A robot's column rises 550 mm above its cabinet, and this skin closes one broad side of it. Its back rests on 1.5 mm tabs of the end covers, 104.5 mm from the column's mid-plane, with threads behind them 140 mm either side of the middle: M4 at 67 mm above the cabinet, M6 at 225 and 340 mm, the M6 ones also clamping a box rack of about 200 N against the skin. The end covers' bevels start 224 mm from the middle; over the top 35 mm the column slopes in to 89 mm from its mid-plane and widens to 520 mm. The shop's deburring drum takes only pieces under 300 mm; 200 a year.

The rack's screws run through the skin into the frame, so the skin is only clamped there and doesn't carry the rack as a panel. Powder-coated DC01 sheet of 1.5 mm is enough.

The flat part is 448 mm wide, up to the end covers' bevels, and starts 0.3 mm above the cabinet so that the two don't rub. At 515 mm it bends inward along one line, with a 12 mm inner radius, and the sloping strip above widens to just over 519 mm to follow the column's crest. One blank and one bend make the whole face, with no seam at the shoulder.

Six holes match the threads: two of 4.5 mm hold the skin by itself, so it stays on when a rack is taken off, and four of 6.6 mm pass the rack's screws. The blank is too long for the drum, so it is deburred flat, before the bend makes its edges hard to reach.

The model, in CadQuery:

```python
"""Column face. z runs from the ground, with the cabinet's top at z = 550; the column's mid-plane is x = 0, and the face looks toward -x."""

from math import atan2, cos, hypot, sin, tan
import cadquery as cq

SIDES = (-1, 1)
CLEAR = {2: 2.4, 2.5: 2.9, 3: 3.4, 4: 4.5, 5: 5.5, 6: 6.6, 8: 9, 10: 11}
SHEET = 1.5
CABINET_TOP = 550
COLUMN_X, COLUMN_Y, COLUMN_TOP = 106, 260, 1100
COLUMN_CREST = 89
COLUMN_FACE_Y = 224
COLUMN_SHOULDER = 1065
POST_Y = 140
FACE_SCREW_Z, RACK_SCREW_Z = 617, (775, 890)


def face_screws(heights):
    return [(s * POST_Y, z) for z in heights for s in SIDES]


x, y, low, crest = -COLUMN_X, COLUMN_FACE_Y, CABINET_TOP + 0.3, COLUMN_Y - 0.3
inner = 12
outer = inner + SHEET
run, rise = COLUMN_X - COLUMN_CREST, COLUMN_TOP - COLUMN_SHOULDER
angle, length = atan2(run, rise), hypot(run, rise)
setback = outer * tan(angle / 2)
bend_z = COLUMN_SHOULDER - setback  # the flats end where the bend begins


def on_bend(radius, turn):
    """The point (x, z) of the bend at a radius, after a turn from the upright flat."""
    return x + outer - radius * cos(turn), bend_z + radius * sin(turn)


# upright flat and bend
face = (
    cq.Workplane("XZ")
    .moveTo(x, low)
    .lineTo(x, bend_z)
    .threePointArc(on_bend(outer, angle / 2), on_bend(outer, angle))
    .lineTo(*on_bend(inner, angle))
    .threePointArc(on_bend(inner, angle / 2), (x + SHEET, bend_z))
    .lineTo(x + SHEET, low)
    .close()
    .extrude(y, both=True)
)

# leaning flange, widening toward the crest
foot = y + (crest - y) * setback / length
flange = (
    cq.Workplane(cq.Plane(origin=(x, 0, COLUMN_SHOULDER), xDir=(0, 1, 0), normal=(cos(angle), 0, -sin(angle))))
    .polyline([(-foot, setback), (foot, setback), (crest, length), (-crest, length)])
    .close()
    .extrude(SHEET)
)
face = face.union(flange)

# screw holes
front = cq.Workplane("YZ", origin=(x, 0, 0))
face = (
    face.copyWorkplane(front)
    .pushPoints(face_screws([FACE_SCREW_Z]))
    .circle(CLEAR[4] / 2)
    .cutBlind(SHEET)
    .copyWorkplane(front)
    .pushPoints(face_screws(RACK_SCREW_Z))
    .circle(CLEAR[6] / 2)
    .cutBlind(SHEET)
)

result = face
```
